An ion source stands at 80 kV above the vacuum chamber it is mounted on, and this ring insulates and carries it. The chamber offers a 340 mm square face with a 230 mm bore and four M8 threads on a 316 mm circle. The source's flange, 296 mm across, lies 150 mm away; it has a 229.8 mm pilot, 4 mm long, and six M8 screws on a 274 mm circle that reach 18 mm in. Both neighbours carry a seal ring on a 246 mm circle and need a smooth, flat face there. The source weighs about 10 kg and hangs out sideways, and air pressure pushes it toward the chamber with 4.8 kN. It must centre on the chamber's bore. Dust settles on it between cleanings. Yearly need: 12.

Epoxy insulates, takes the load and can be cast in a simple mould, which suits a dozen a year; a ceramic ring this large would cost far more. After casting, the pilots and seal faces are turned true.

The wall between the flanges is 17 mm thick. Under 4.8 kN it sees 0.4 MPa, so voltage sets the shape. Three ribs, 16 mm deep, lengthen the dusty path from the chamber's screw heads to the source's flange to about 235 mm, or 0.34 kV/mm. Rib roots and edges are rounded so that the casting leaves no sharp corners and wipes clean.

At the foot is a 340 mm flange, 20 mm thick, and a 229.8 mm pilot that drops 4 mm into the chamber. The 230 mm bore narrows there to leave the pilot a 6 mm wall. The upper flange is 30 mm thick, for M8 threads 24 mm deep.

The model, in build123d:

```python
"""Source bushing."""

from functools import cache
from math import cos, hypot, radians, sin
from build123d import *

def at_angle(radius, angle, at=(0, 0)):
    return (at[0] + radius * cos(radians(angle)), at[1] + radius * sin(radians(angle)))


def circle(diameter, count, at=(0, 0), start=None):
    """A bolt circle; it straddles the +x axis unless start is given."""
    return [at_angle(diameter / 2, (180 / count if start is None else start) + k * 360 / count, at) for k in range(count)]


CLEAR = {3: 3.4, 4: 4.5, 5: 5.5, 6: 6.6, 8: 9, 10: 11, 12: 13.5, 16: 17.5, 20: 22}
SOURCE_BOX = 340
SOURCE_BORE = 230
BUSHING_L = 150
BUSHING_D = 296
BUSHING_HOLES = circle(316, 4)
SOURCE_HOLES = circle(274, 6)
PILOT_L = 4
PILOT_D = SOURCE_BORE - 0.2
CUT = Mode.SUBTRACT
RIGHT = (1, 0, 0)
BACK = (0, 1, 0)
UP = (0, 0, 1)
ALONG = {"x": RIGHT, "y": BACK, "z": UP}
CENTRE = [(0, 0)]


def across(axis, level):
    return {"x": Plane.YZ.offset(level), "y": Plane.XZ.offset(-level), "z": Plane.XY.offset(level)}[axis]


def outline(points):
    """A sketch through corners (u, v) or (u, v, radius)."""
    with BuildSketch() as sketch:
        Polygon(*[p[:2] for p in points], align=None)
        for radius in sorted({p[2] for p in points if len(p) > 2 and p[2]}):
            fillet([v for v in sketch.vertices() if any(p[2:] == (radius,) and hypot(v.X - p[0], v.Y - p[1]) < 1e-4 for p in points)], radius)
    return sketch.sketch


def boss(diameter, start, end, at=CENTRE, axis="z", mode=Mode.ADD, bore=0):
    with BuildSketch() as sketch:
        with Locations(*at):
            Circle(diameter / 2)
            if bore:
                Circle(bore / 2, mode=CUT)
    extrude(across(axis, start) * sketch.sketch, end - start, dir=ALONG[axis], mode=mode)


def holes(diameter, start, end, at=CENTRE, axis="z"):
    boss(diameter, start, end, at, axis, CUT)


def turned(points, mode=Mode.ADD):
    """Revolves a section of (radius, z) about z."""
    revolve(Plane.XZ * outline(points), Axis.Z, mode=mode)


@cache
def make_source_bushing():
    rim, neck, pilot = BUSHING_D / 2, SOURCE_BORE / 2 + 17, PILOT_D / 2
    with BuildPart() as p:
        turned([(SOURCE_BORE / 2, 14), (pilot - 6, 8), (pilot - 6, -PILOT_L), (pilot, -PILOT_L), (pilot, 0), (SOURCE_BOX / 2, 0), (SOURCE_BOX / 2, 20), (neck, 20, 5),
                *[point for z in (39, 67, 95) for point in ((neck, z, 5), (rim, z, 4), (rim, z + 10, 4), (neck, z + 10, 5))],
                (neck, BUSHING_L - 30, 5), (rim, BUSHING_L - 30), (rim, BUSHING_L), (SOURCE_BORE / 2, BUSHING_L)])
        holes(CLEAR[8], 0, 20, BUSHING_HOLES)
        holes(8, BUSHING_L - 24, BUSHING_L, SOURCE_HOLES)
    return p.part


result = make_source_bushing()
```
